Couples a small motor to a ring magnet that drives a pump's impeller through a closed plastic cup. Zero is the tip of the motor's shaft; z points toward the motor.

- Shaft: 5 mm with a flat 2 mm from its axis, 10 mm long.
- Ring magnet: 38 mm outside, 28.6 mm inside. It has to sit at z = -24 to -10, in line with the impeller's magnet.
- The fixed cup stands inside the magnet. Its nose, 9.2 mm across, ends at z = -1.
- Housing bore: 47 mm at z = -27, narrowing to 46 mm at z = 3. Its end wall is at z = 13.
- Torque 0.14 N m, 0.3 at peak, at 9,000 rpm.
- Damp air with traces of pesticide.
- 40,000 a year.

The magnet sits well in front of the shaft's tip, with the cup's nose between them, so the carrier is a deep cup with a hub behind it.

Every surface runs parallel to the axis or square to it. At 40,000 a year that suits pressing from powder: sintered stainless steel takes its steps and its D-shaped bore straight from the die, with no machining, and resists the damp.

- Skirt: 38.1 mm inside, 45.2 mm outside, from z = -18 to the floor. It overlaps the magnet by 8 mm, with 0.05 mm all round for glue. At 0.3 N m the glue carries 16 N over some 950 mm², which is next to nothing. From z = -10 to the floor the bore narrows to 34 mm, and the magnet is pushed home against this shoulder. In a plain bore it could slide 10 mm too deep, out of line with the impeller's magnet. The shoulder is 2 mm wide, enough for a punch of its own, and stays wider inside than the magnet, so it clears the cup.
- Floor: 3 mm thick, starting at z = 0, so it clears the cup's nose by 1 mm.
- Hub: 14 mm across, ending at z = 10. The bore uses the whole 10 mm of the shaft's flat, and 3 mm remain to the end wall.

The skirt runs about 0.4 mm inside the housing at the tightest place, so the carrier has to be glued on true.

CAD program (CadQuery, mm):

```python
"""Magnet carrier. The tip of the motor's shaft is at z = 49 here."""

import math

import cadquery as cq

SMALL_SHAFT_D = 5
SMALL_FLAT = 2
LANTERN_END = 65
CARRIER_BORE = SMALL_SHAFT_D + 0.05
CARRIER_PROFILE = [(19.05, 31), (22.6, 31), (22.6, 52), (7, 52), (7, 59), (0, 59), (0, 49), (17, 49), (17, 39), (19.05, 39)]  # the shoulder at 39 stops the magnet


def spun(profile):
    """A profile of (radius, z) revolved about z."""
    return cq.Workplane("XZ").polyline(profile).close().revolve(360, (0, 0, 0), (0, 1, 0))


def flatted_hole(z0, z1, d):
    """For a small motor's shaft."""
    flat = SMALL_FLAT + (d - SMALL_SHAFT_D) / 2
    half = math.sqrt((d / 2) ** 2 - flat**2)
    return (
        cq.Workplane("XY", origin=(0, 0, z0))
        .moveTo(flat, -half)
        .lineTo(flat, half)
        .threePointArc((-d / 2, 0), (flat, -half))
        .close()
        .extrude(z1 - z0)
    )


carrier = spun(CARRIER_PROFILE).cut(flatted_hole(0, LANTERN_END, CARRIER_BORE))

result = carrier
```
